The upper slide of a mask aligner's stage carries rotation and lift, about 8 kg. Design its moving table. Datum: slide centre at mid-travel, z from the saddle's underside, travel along y.

- Travel ±6 mm, stopped by a 6 mm pin at the centre in the saddle's slot.
- A micrometer pushes at y -81, z 13.5. Two springs of 6 to 9 N push back on 6 mm posts at x ±17, y 27.
- Two roller guides, 160 long: outer faces x ±62, z 1.5 to 9.5, M4 threads at x ±58.5, y ±20 and ±60. They need sideways preload.
- The saddle between them is 9.5 high; the lower slide begins at z 0.
- Top face z 17.5. Drum: M5 at (-72, 0), (36, ±62.4). Lift block: M4 at (-53, -68.6), (-68.6, -53). Hose block: M4 at (73, 46).
- Room: 88 mm each way from the centre.
- 30 a year.

Everything is hung from two guides with a fixed saddle between them, so the table is a shallow bridge, 160 mm square. I mill it from aluminium 6061-T6, with both guide seats cut in one setting so that they are parallel, and anodise it.

- **Guides.** The channel is 124.4 mm wide for guides that measure 124 across. Three M4 screws through the +x leg use that 0.4 mm to preload the rollers. Eight sunk M4 screws hold the guides from above.
- **Clearances.** The legs end 0.5 mm over the lower slide, and the roof passes 0.5 mm over the saddle.
- **Roof.** It is 8 mm thick over the guides and 7.5 between them, which gives the M5 drum holes at least 7.5 mm of thread.
- **Drive.** A 4 mm hole, 10 deep, holds a hardened pin for the micrometer, which would dent bare aluminium. Three reamed 6 mm holes take the stop pin and spring posts.

CAD program (FreeCAD, mm):

```python
"""X table."""

import math
import FreeCAD as App
import Part
from FreeCAD import Vector

UP = Vector(0, 0, 1)
DOWN = Vector(0, 0, -1)
FRONT = Vector(0, -1, 0)
CLEAR = {2: 2.4, 2.5: 2.9, 3: 3.4, 4: 4.5, 5: 5.5, 6: 6.6, 8: 9}  # ISO 273 medium
HEAD_BORE = {3: 6, 4: 8, 5: 10, 6: 11, 8: 15}
SINK = {3: 3.5, 4: 4.5, 5: 5.5, 6: 6.5, 8: 9}  # a cap screw's head lies just under the face
PIN_FIT = 0.02  # a pressed dowel's hole takes the undersize reamer


def grid(xs, ys, zs):
    return [Vector(x, y, z) for x in xs for y in ys for z in zs]


def both(v):
    return (-v, v)


def polar(r, angle):
    return Vector(r * math.cos(math.radians(angle)), r * math.sin(math.radians(angle)), 0)


def circle_of(n, d, start=0):
    return [polar(d / 2, start + k * 360 / n) for k in range(n)]


SLIDE = 160
SLIDE_H = 17.5
GUIDE_X = 53
GUIDE_H = 8
GUIDE_Z = 1.5
GUIDE_HOLE_X = 5.5
GUIDE_HOLES = (-60, -20, 20, 60)
PRELOAD_Y = (-72, 0, 72)
SLIDE_SPRING_X = 17
SLIDE_SPRING_L = 50
SLIDE_PIN_Y = SLIDE / 2 - SLIDE_SPRING_L - 3  # the springs go in from the saddle's far end, once the table is on
SPINDLE_Z, PAD_OUT = 13.5, 1
DRUM_BOLTS = circle_of(3, 144, start=30)
LIFT_ANGLE = -45
LIFT_BLOCK_R = 102
LIFT_BLOCK_SCREWS = grid([-16], both(11), [0])
HOSE_BLOCK_X, HOSE_BLOCK_Y, HOSE_BLOCK_SCREW = -57, 73, 11


def block(x, y, z):
    """A box between limits; a single size lies evenly about 0."""
    x, y, z = (sorted(s) if isinstance(s, tuple) else both(s / 2) for s in (x, y, z))
    return Part.makeBox(x[1] - x[0], y[1] - y[0], z[1] - z[0], Vector(x[0], y[0], z[0]))


def drill(shape, d, depth, points, way=UP):
    """Holes into a face that looks along way."""
    return shape.cut([Part.makeCylinder(d / 2, depth, p, way * -1) for p in points])


def counterbore(shape, thread, depth, points, way=UP):
    shape = drill(shape, CLEAR[thread], depth, points, way)
    return drill(shape, HEAD_BORE[thread], SINK[thread], points, way)


def table(preload_side):
    roof = GUIDE_Z + GUIDE_H
    plate = block(SLIDE, SLIDE, (0.5, SLIDE_H))
    plate = plate.makeChamfer(0.5, [e for e in plate.Edges if e.BoundBox.ZLength > 1])
    plate = plate.cut(block(2 * (GUIDE_X + 9.2), SLIDE, (0, roof)))
    plate = plate.cut(block(2 * (GUIDE_X + 0.7), SLIDE, (0, roof + 0.5)))
    plate = counterbore(plate, 4, SLIDE_H, grid(both(GUIDE_X + GUIDE_HOLE_X), GUIDE_HOLES, [SLIDE_H]))
    pins = grid(both(SLIDE_SPRING_X), [SLIDE_PIN_Y], [roof + 0.5]) + [Vector(0, 0, roof + 0.5)]
    plate = drill(plate, 6 - PIN_FIT, SLIDE_H - roof, pins, DOWN)
    plate = drill(plate, 4 - PIN_FIT, 11 - PAD_OUT, [Vector(0, -SLIDE / 2, SPINDLE_Z)], FRONT)
    preload = grid([preload_side * SLIDE / 2], PRELOAD_Y, [GUIDE_Z + GUIDE_H / 2])
    return drill(plate, 4, 20, preload, Vector(preload_side, 0, 0))


lift = App.Rotation(Vector(0, 0, 1), LIFT_ANGLE)
in_plan = [lift.multVec(Vector(LIFT_BLOCK_R + p.x, p.y, 0)) for p in LIFT_BLOCK_SCREWS]
in_plan.append(Vector(HOSE_BLOCK_X + HOSE_BLOCK_SCREW, HOSE_BLOCK_Y, 0))

plate = table(1)
plate = drill(plate, 5, 10, [Vector(p.y, -p.x, SLIDE_H) for p in DRUM_BOLTS])
plate = drill(plate, 4, 8.5, [Vector(p.y, -p.x, SLIDE_H) for p in in_plan])

result = plate
Part.show(result)
```
